- One of seven parallel blades that cut raw potato into 12 mm sticks. Seven others cross them at right angles.
- Datum: the cutting edge, at mid length.
- Crossing blades: 12 mm apart, the middle one at the datum, 0.8 mm thick, edges level with this one's. They are solid from the edge to 8.45 mm behind it and notched from there back.
- Holder: window 97 mm wide. Slots 1 mm wide run out beyond it on both sides, from 2 mm to 5.5 mm behind the edge, with 128 mm between end walls. A flat cover closes them.
- Pusher teeth stop 17 mm behind the edge; the blade must end before that.
- Load: 165 N on the edge over the middle 70 mm, when jammed (2,310 N on the grid, shared by 14 blades).
- Wet, salty; food contact.
- 140,000 a year.

The blade must be thin to cut easily, yet carry 165 N across a 97 mm window. Hard stainless strip 301, 0.8 mm thick, is stamped to shape and ground on both sides to a 28° edge, so that it cuts straight.

It is 16 mm deep, which lets the pusher's teeth pass its back by 1 mm. The crossing blades are solid at the front, so this one is notched from its edge, 8.95 mm deep. That is 0.5 mm more than they need, so the notches never bottom and all edges lie level. The notches are 1 mm wide for 0.8 mm strip, wide enough to punch, with round roots against cracking.

Behind the middle notch 7.05 mm remains. With the load over the middle 70 mm it sees 2.6 Nm, or about 385 MPa, 40% of the 965 MPa yield of full-hard strip.

The tabs are blunt, 3.5 mm high, and fill the slots so that the cover clamps them. The blade is 126 mm long over them, 1 mm short of each end wall.

The part in OpenSCAD (millimetres):

```openscad
// First blade. The origin lies on one flat face; the cutting edge is at y = 0, z = 0.4.

$fn = 96;

PITCH = 12;
BLADES = 7;
WINDOW = 97;
COVER_FACE = 2.5;
BLADE_T = 0.8;
BLADE_W = 16;
BLADE_L = 126;
BLADE_PLAY = 0.5;
BEVEL = 14;
EDGE_IN = 0.5;
TAB_W = 3.5;  // the blunt tabs fill the holder's slots to the top, where the cover clamps them
BLADE_R = 0.5;
NOTCH_W = 1;  // the notches meet behind the middle, as the bevel thins the front half
NOTCH_AT = 8.7;
NOTCH_OVER = 0.25;
GRID = [for (i = [0 : BLADES - 1]) (i - (BLADES - 1) / 2) * PITCH];
EPS = 0.01;

function slope(angle) = tan(angle);

body = WINDOW / 2 - BLADE_PLAY;
tab = COVER_FACE - EDGE_IN;
floor = NOTCH_AT + NOTCH_OVER;
heel = BLADE_T / 2 / slope(BEVEL);
run_out = 2 * BLADE_R;  // the blank runs past the edge, which keeps its front corners square

// The blank: x along the blade, the edge at y = 0
module outline() {
    offset(r = BLADE_R) offset(delta = -BLADE_R)
        offset(r = -BLADE_R) offset(delta = BLADE_R)
            union() {
                translate([-body, -run_out])
                    square([2 * body, BLADE_W + run_out]);
                translate([-BLADE_L / 2, tab])
                    square([BLADE_L, TAB_W]);
            }
}

module notch() {
    r = NOTCH_W / 2 - 0.01;
    hull() {
        translate([-NOTCH_W / 2, -run_out - 1])
            square([NOTCH_W, 1]);
        for (side = [-1, 1])
            translate([side * (NOTCH_W / 2 - r), floor - r])
                circle(r);
    }
}

module blank() {
    translate([0, 0, -EPS])
        linear_extrude(BLADE_T + 2 * EPS)
            difference() {
                outline();
                for (u = GRID)
                    translate([u, 0])
                        notch();
            }
}

module strip() {
    rotate([90, 0, 90])
        linear_extrude(BLADE_L + 2 * EPS, center = true)
            polygon([
                [0, BLADE_T / 2],
                [heel, 0],
                [BLADE_W + EPS, 0],
                [BLADE_W + EPS, BLADE_T],
                [heel, BLADE_T]
            ]);
}

intersection() {
    strip();
    blank();
}
```
